The cooling air of an outdoor electronics case enters through a 76 mm round hole in its 3 mm wall, with a running fan behind it. Design the frame that holds a 6 mm thick foam filter over this hole, on the outside. The user must be able to pull the foam out and wash it without tools, and with the foam out no finger may reach the fan.

Datum: the hole's centre, on the wall's outer face. The wall has three 3.2 mm holes on a radius of 46.5 mm, at 30°, 150° and 270°. Two upright case ribs, about 4 mm thick above the hole and 2.4 mm below it, stand 22 and 24 mm to either side of the centre; they are cut away from 40 mm below it to 43 mm above it. Rain, dust and knocks in transport. Build rate: 200 a year.

Foam that comes out by hand has to be held by its own squeeze, so the frame is an open cup: a recess of 80 mm diameter and 6 mm depth, for a pad cut slightly larger. The foam ends flush with the front, and nothing has to be unscrewed.

Behind it, seven bars 2 mm wide at 10 mm pitch leave 8 mm gaps. The air can pass, but on their own these bars don't stop a 12 mm test finger. The middle bars are only 2 mm thick and 76 mm long, and in PA12 (1700 MPa) a sideways force of 192 x 1700 x 1.33 / 76³ = 1 N per mm bends them: 2 N on each of two neighbours opens their gap to 12 mm, and the finger is pushed with 10 N. So three cross-bars of the same section tie them together, one through the centre and one 20 mm to either side. They leave free lengths of 18 mm at most, which take at least 37 N to bend as far, and cost about 9% of the open area.

The ring is 88 mm outside and 8 mm deep. Beside the ribs it reaches only about 39 mm below the centre, so it clears the stumps. Three lugs carry blind 2.3 mm holes, 7 mm deep, for tapping screws driven from inside the case: no screw shows, and none can be undone from outside.

Sintered PA12 makes cup, guard and lugs in one piece, with no mould to pay for at this volume.

The model, in CadQuery:

```python
"""Filter ring."""

import math
import cadquery as cq

FAN_BORE = 76
FILTER_D, FILTER_RING_D, FILTER_DEPTH, FILTER_LUG_R, FILTER_LUG_ANGLES = 80, 88, 8, 46.5, (30, 150, 270)


def polar(r, angle):
    return r * math.cos(math.radians(angle)), r * math.sin(math.radians(angle))


lugs = [polar(FILTER_LUG_R, a) for a in FILTER_LUG_ANGLES]
frame = (
    cq.Workplane("XZ")
    .moveTo(FAN_BORE / 2, 0)
    .lineTo(FILTER_RING_D / 2, 0)
    .lineTo(FILTER_RING_D / 2, FILTER_DEPTH - 2)
    .tangentArcPoint((FILTER_RING_D / 2 - 2, FILTER_DEPTH), relative=False)
    .lineTo(FILTER_D / 2, FILTER_DEPTH)
    .lineTo(FILTER_D / 2, 2)
    .lineTo(FAN_BORE / 2, 2)
    .close()
    .revolve(360, (0, 0), (0, 1))
)

lug = (
    cq.Workplane("XY")
    .polyline([(FILTER_D / 2 + 1, -10), (FILTER_LUG_R + 3.5, -3.5), (FILTER_LUG_R + 3.5, 3.5), (FILTER_D / 2 + 1, 10)])
    .close()
    .extrude(FILTER_DEPTH - 0.2)
    .edges("|Z and >X")
    .fillet(5)
)
for a in FILTER_LUG_ANGLES:
    frame = frame.union(lug.rotate((0, 0, 0), (0, 0, 1), a))

for k in range(-3, 4):  # finger guard behind the pad
    length = 2 * math.sqrt((FAN_BORE / 2 + 2) ** 2 - (10 * k) ** 2)
    frame = frame.union(cq.Workplane("XY").box(2, length, 2, centered=(True, True, False)).translate((10 * k, 0, 0)))
for k in range(-1, 2):  # cross-bars, so that a finger can't spread the guard's bars
    length = 2 * math.sqrt((FAN_BORE / 2 + 1) ** 2 - (20 * k) ** 2)
    frame = frame.union(cq.Workplane("XY").box(length, 2, 2, centered=(True, True, False)).translate((0, 20 * k, 0)))

frame = frame.cut(cq.Workplane("XY").pushPoints(lugs).circle(2.3 / 2).extrude(FILTER_DEPTH - 1))

result = frame
```
